- Purpose: spread a robot's foot loads to four anchors in a shop floor.
- Datum: the robot's vertical swing axis, with x and y along the plate's sides.
- Anchors: M20, at x = ±540 mm and y = −460 and +240 mm.
- Robot side: four steel pads, 160 mm across and 25 mm high, are welded on top at x = ±172, y = ±172 mm. They are ground level afterwards.
- Loads: 600 kg of robot and payload, a tilting moment of 12 kN m in any direction, and 4.5 kN m about the swing axis.
- Floor space: x = ±650 mm, y = −560 to +340 mm.
- Indoors, with oil mist.
- Needed: 800 a year.

Tilting decides this part. Over one long edge, 12 kN m pulls on the two anchors 750 mm away with 16 kN together. From the anchors to the edge of the pads is 208 mm, so a 40 mm plate 1180 mm wide sees 16,000 × 208 / 315,000 = 11 MPa on average across its width. The pull enters at two corners, though, 8 kN at each. If only a strip as wide as a pad carried it over the 387 mm from anchor to pad, that strip would see 8,000 × 387 / 42,700 = 73 MPa, a third of what S235 yields at. The thickness keeps the robot's footing stiff, and the plate's 296 kg helps hold it down.

S235 welds readily to the pads. The outline, 1180 × 800 mm with 10 mm corners, is plasma-cut, which suits this thickness. It leaves 50 mm from each anchor's centre to the edges. The anchor holes are drilled to 22 mm, giving M20 anchors 2 mm of play.

The four anchor holes are the plate's only openings. No need in the brief calls for a slot as well, and leaving it out saves the milling. The broad faces stay as rolled, because level is made on the pads after welding. The plate is then painted.

The model, in build123d:

```python
"""Floor plate."""

import math
from collections import namedtuple
from itertools import zip_longest
from build123d import *

Facing = namedtuple("Facing", "name way level circles rise")
Seat = namedtuple("Seat", "name way level centre steps leads", defaults=[(0.8,)])  # steps: (diameter, depth); leads: the chamfers at their mouths
Groove = namedtuple("Groove", "name way level centre d width")  # level: its lower flank
Holes = namedtuple("Holes", "name way level spots d depth kind pitch", defaults=[None])  # kind: through, blind, sink, tap, tap through, ream, ream through


def polar(radius, angle, centre=(0, 0)):
    return centre[0] + radius * math.cos(math.radians(angle)), centre[1] + radius * math.sin(math.radians(angle))


def oblong(u0, u1, v0, v1, *radius):
    return [(u0, v0, *radius), (u1, v0, *radius), (u1, v1, *radius), (u0, v1, *radius)]


CENTRE = (0, 0)
PITCH = {3: 0.5, 4: 0.7, 5: 0.8, 6: 1, 8: 1.25, 10: 1.5, 12: 1.75, 16: 2, 20: 2.5}
STOCK = 3
PLATE_OUTLINE, PLATE_THICK = oblong(-590, 590, -510, 290, 10), 40
ANCHOR_SPOTS, ANCHOR_D = oblong(-540, 540, -460, 240), 22
WAYS = {"+X": (1, 0, 0), "-X": (-1, 0, 0), "+Y": (0, 1, 0), "-Y": (0, -1, 0), "+Z": (0, 0, 1), "-Z": (0, 0, -1)}


def point(axis, level, u, v):
    return Vector({"X": (level, u, v), "Y": (u, level, v), "Z": (u, v, level)}[axis[-1]])


def on(way, level, spot=CENTRE, angle=0):
    """A place on a face: z looks the face's way, and x lies at that angle from u toward v."""
    return Plane(point(way, level, *spot), x_dir=point(way, 0, *polar(1, angle)), z_dir=WAYS[way]).location


def closed(runs, axis, level):
    """A face from single points and three-point arcs, with straight lines between them."""
    runs = [[point(axis, level, *spot) for spot in run] for run in runs]
    edges = []
    for run, following in zip(runs, runs[1:] + runs[:1]):
        if len(run) == 3:
            edges.append(Edge.make_three_point_arc(*run))
        if (following[0] - run[-1]).length > 1e-6:
            edges.append(Edge.make_line(run[-1], following[0]))
    return Face(Wire(edges))


def outline(corners, axis="Z", level=0):
    """A polygon whose corners are rounded where they name a radius."""
    runs = []
    for before, corner, after in zip(corners[-1:] + corners[:-1], corners, corners[1:] + corners[:1]):
        if len(corner) < 3:
            runs.append([corner])
            continue
        here = Vector(corner[:2])
        back, ahead = (Vector(before[:2]) - here).normalized(), (Vector(after[:2]) - here).normalized()
        half = math.acos(back.dot(ahead)) / 2
        leg, bulge = corner[2] / math.tan(half), corner[2] / math.sin(half) - corner[2]
        runs.append([(p.X, p.Y) for p in (here + back * leg, here + (back + ahead).normalized() * bulge, here + ahead * leg)])
    return closed(runs, axis, level)


def belt(circles, axis="Z", level=0, grow=0):
    """The face inside a belt that runs anticlockwise round circles."""
    if len(circles) == 1:
        u, v, r = circles[0]
        return Face(Wire.make_circle(r + grow, Plane(on("+" + axis[-1], level, (u, v)))))
    normals = [math.degrees(math.atan2(b[1] - a[1], b[0] - a[0]) - math.acos((a[2] - b[2]) / math.dist(a[:2], b[:2]))) for a, b in zip(circles, circles[1:] + circles[:1])]
    runs = []
    for (u, v, r), start, end in zip(circles, normals[-1:] + normals[:-1], normals):
        runs.append([polar(r + grow, start + (end - start) % 360 * share, (u, v)) for share in (0, 0.5, 1)])
    return closed(runs, axis, level)


def turned(profile, axis="Z", centre=CENTRE):
    """A profile revolved about an axis through centre."""
    with BuildPart() as part:
        revolve(outline(profile, "Y"), Axis.Z)
    return part.solid().transform_shape(Plane(on("+" + axis, 0, centre)).reverse_transform)


def rod(d, start, end, axis="Z", centre=CENTRE):
    return turned(oblong(0, d / 2, start, end), axis, centre)


def slab(face, way, height, draft=0, edge=0):
    """A face extruded one way, with draft, and rounded at its far edge."""
    direction = Vector(WAYS[way])
    with BuildPart() as part:
        extrude(face if face.normal_at().dot(direction) > 0 else -face, height)
        if draft:
            walls = [f for f in part.faces() if abs(f.normal_at().dot(direction)) < 1e-6]
            add(part.solid().draft(walls, Plane(face.center(), z_dir=direction), draft), mode=Mode.REPLACE)
        if edge:
            fillet(part.faces().sort_by(Axis((0, 0, 0), direction))[-1].edges(), edge)
    return part.solid()


def tap_drill(holes):
    """Diameter and depth of the hole under a thread."""
    pitch = holes.pitch or PITCH[holes.d]
    return round(holes.d - pitch + 0.01, 1), holes.depth + 2 * pitch


def cutters(cut):
    """The metal that a facing, a seat, a groove or a group of holes takes away."""
    if isinstance(cut, Facing):
        return [slab(belt(cut.circles, cut.way, cut.level), cut.way, cut.rise)]
    if isinstance(cut, Groove):
        return [on(cut.way, cut.level, cut.centre) * rod(cut.d, 0, cut.width)]
    if isinstance(cut, Seat):
        profile, top = [], 0
        for (d, depth), lead in zip_longest(cut.steps, cut.leads, fillvalue=0):
            profile += dict.fromkeys([(d / 2 + lead, -top), (d / 2, -top - lead), (d / 2, -depth)])
            top = depth
        return [on(cut.way, cut.level, cut.centre) * turned([(0, STOCK), (profile[0][0], STOCK), *profile, (0, -top)])]
    over = 2 if "through" in cut.kind else 0
    profile = [(0, 0.5), (cut.d / 2, 0.5), (cut.d / 2, -cut.depth - over)]
    if cut.kind == "tap":
        core, depth = tap_drill(cut)
        profile += [(core / 2, -cut.depth), (core / 2, -depth)]
    if cut.kind == "ream":
        profile += [(cut.d / 2 - 0.1, -cut.depth), (cut.d / 2 - 0.1, -cut.depth - 0.5)]
    tool = turned(profile + [(0, profile[-1][1] - 0.3 * cut.d * (cut.kind == "blind"))])
    return [on(cut.way, cut.level, spot) * tool for spot in cut.spots]


def machine(cuts):
    """Takes the cuts from the part that is being built."""
    for kinds in ((Facing,), (Seat, Groove)):
        for cut in cuts:
            if isinstance(cut, kinds):
                add(cutters(cut), mode=Mode.SUBTRACT, clean=False)
    for sinks in (True, False):
        tools = [tool for cut in cuts if isinstance(cut, Holes) and (cut.kind == "sink") == sinks for tool in cutters(cut)]
        if tools:
            add(tools, mode=Mode.SUBTRACT, clean=False)


ANCHOR_HOLES = Holes("Anchor", "+Z", PLATE_THICK, ANCHOR_SPOTS, ANCHOR_D, PLATE_THICK, "through")


def pierced(shape, holes, windows=()):
    """A flat blank, from corners or a face, with round holes, listed as (spots, diameter), and windows."""
    with BuildSketch() as blank:
        add(shape if isinstance(shape, Face) else outline(shape))
        for spots, d in holes:
            with Locations(spots):
                Circle(d / 2, mode=Mode.SUBTRACT)
        for window in windows:
            add(outline(window), mode=Mode.SUBTRACT)
    return blank.sketch


with BuildPart() as plate:
    extrude(pierced(PLATE_OUTLINE, []), PLATE_THICK)
    machine([ANCHOR_HOLES])

result = plate.part
```
